In a robot's shoulder this gear passes the motor's torque to the arm, and has to slip without damage when a child pulls the arm. It rides loose on a 15 mm steel shaft, gripped with 600 N between two friction linings of 30 mm outside and 15.3 mm inside diameter, and meshes at 44 mm centres with a steel gear of 44 teeth, module 1, 20 degrees, 6 mm wide, at a ratio of 1:1. It slips at 4.2 N m, otherwise turns the arm at 48 degrees a second, and gets only a little grease; a year's production needs 600.

Ratio and centre distance give 44 teeth of module 1. The width equals the mating gear's 6 mm, since more would carry nothing. At slip the tooth force is 4.2 / 0.022 = 191 N, or about 191 / (6 x 0.4) = 80 MPa at the tooth root, which free-cutting brass stands.

Brass is chosen for the bore. When the clutch slips, the gear turns on a steel shaft with little grease, and brass does that without seizing. A steel gear would need a bush. Brass also turns and hobs quickly.

The gear has no hub: both faces are flat and plain, so each lining bears on nearly its full ring. The bore is 15.1 mm, free on the shaft, with 0.3 mm chamfers that lead it on. Teeth are cut 0.1 mm thin, to keep the pair from binding.

The part in build123d (millimetres):

```python
"""Clutch gear."""

import math
from build123d import *

FINE_EDGE = 0.3
MODULE, BACKLASH, FACE_WIDTH = 1, 0.1, 6
SHOULDER_TEETH = 44
SHAFT_D = 15
UP = (Align.CENTER, Align.CENTER, Align.MIN)
SIDES = (-1, 1)


def sin(degrees):
    return math.sin(math.radians(degrees))


def cos(degrees):
    return math.cos(math.radians(degrees))


FLIP = Rot(180, 0, 0)


def gear_outline(teeth):
    """Involute teeth of 20 degrees, one centred on +x."""
    pitch = MODULE * teeth / 2
    base, tip, root = pitch * cos(20), pitch + MODULE, pitch - 1.25 * MODULE
    involute = lambda r: math.degrees(math.tan(a := math.acos(min(base / r, 1))) - a)
    half = lambda r: math.degrees((math.pi * MODULE / 2 - BACKLASH) / 2 / pitch) + involute(pitch) - involute(r)
    foot = max(root, base)
    with BuildLine() as tooth:
        at = lambda r, angle: (r * cos(angle), r * sin(angle))
        for side in SIDES:
            ThreePointArc(*[at(r, side * half(r)) for r in (foot, pitch, tip)])
            if foot > root:
                Line(at(root, side * half(foot)), at(foot, side * half(foot)))
        CenterArc((0, 0), tip, -half(tip), 2 * half(tip))
        CenterArc((0, 0), root, half(foot), 360 / teeth - 2 * half(foot))
    return Face(Wire([edge.rotate(Axis.Z, 360 * k / teeth) for k in range(teeth) for edge in tooth.edges()]))


def gear(teeth, hubs, bore):
    """Teeth from z = 0 up, and its hubs as turned steps."""
    ends = [z for step in hubs for z in step[1:]] + [0, FACE_WIDTH]
    with BuildPart() as wheel:
        with BuildSketch():
            add(gear_outline(teeth))
        extrude(amount=FACE_WIDTH)
        for d, z0, z1 in hubs:
            with Locations((0, 0, z0)):
                Cylinder(d / 2, z1 - z0, align=UP)
        for end in (Pos(0, 0, max(ends)), Pos(0, 0, min(ends)) * FLIP):
            with Locations(end):
                CounterSinkHole(bore / 2, bore / 2 + FINE_EDGE, counter_sink_angle=90)
    return wheel.part


CLUTCH_GEAR = SHOULDER_TEETH, [], SHAFT_D + 0.1

result = gear(*CLUTCH_GEAR)
```
